- Holds a small magnet over an angle chip, so that a servo can read its output shaft. Zero is the top of the sensor board, on the shaft's axis.
- Magnet: 3 mm diameter, 2 mm thick, magnetised across; its lower face belongs at z 2.3.
- Shaft: magnetic steel, its end face at z 8.85, with a 3 mm hole 2.5 mm deep in it.
- Between them is a fixed passage of 4.5 mm diameter, from z 2 to 8.45, which this part must turn in without touching. It goes in from above with the shaft.
- Turns at up to 80 rpm with no load but its own weight; the servo gets warm, near 80 °C.
- 2,000 a year.

A steel carrier would lead the magnet's field away from the chip, so this one is brass, which also turns easily. It is a plain stepped pin that comes off the lathe in one piece.

The body is 4.1 mm across and leaves 0.2 mm all round in the passage. Its 6.55 mm length does the important job: the shoulder rests against the shaft's end face and so puts the magnet at z 2.3 without any adjustment.

Above the shoulder, a 2.95 mm stem enters the 3 mm hole. It is 2.3 mm long, so it can't touch bottom before the shoulder seats. The magnet lies flush in a 3.05 mm pocket, 2 mm deep, with 0.5 mm of wall round it. Both joints have 0.025 mm a side for heat-proof epoxy, enough for a part that carries no load.

The model, in FreeCAD:

```python
"""Magnet carrier, stem up. Its lower end is z = 0 here and z 2.3 in the brief.

MAGNET_Z and LOWER_BEARING_Z are heights above the servo's bottom, which lies 19.4 mm below the brief's zero.
"""

import FreeCAD as App
import Part
from FreeCAD import Vector

LEAD_IN = 0.2
BEARING_W = 3.5
LOWER_BEARING_Z = 24.55
RING_RELIEF = 0.2
MAGNET_D = 3
MAGNET_T = 2
MAGNET_Z = 21.7
CARRIER_D = 4.1
CARRIER_SEAT = 3
CARRIER_SEAT_L = 2.3
GLUE_GAP = 0.05
BEARING_ROOF = LOWER_BEARING_Z + BEARING_W


def turned(profile):
    """Revolves (diameter, z) corners about z."""
    points = [Vector(d / 2, 0, z) for d, z in profile]
    half = Part.Face(Part.makePolygon(points + points[:1]))
    return half.revolve(Vector(0, 0, 0), Vector(0, 0, 1), 360)


def carrier_profile():
    body, stem = BEARING_ROOF + RING_RELIEF - MAGNET_Z, CARRIER_SEAT - GLUE_GAP
    return [(CARRIER_D, 0), (CARRIER_D, body), (stem, body), (stem, body + CARRIER_SEAT_L - LEAD_IN), (stem - 2 * LEAD_IN, body + CARRIER_SEAT_L)]


outside = carrier_profile()
carrier = turned([(0, 0), *outside, (0, outside[-1][1])])
bore = Part.makeCylinder((MAGNET_D + GLUE_GAP) / 2, MAGNET_T)

result = carrier.cut(bore)
Part.show(result)
```
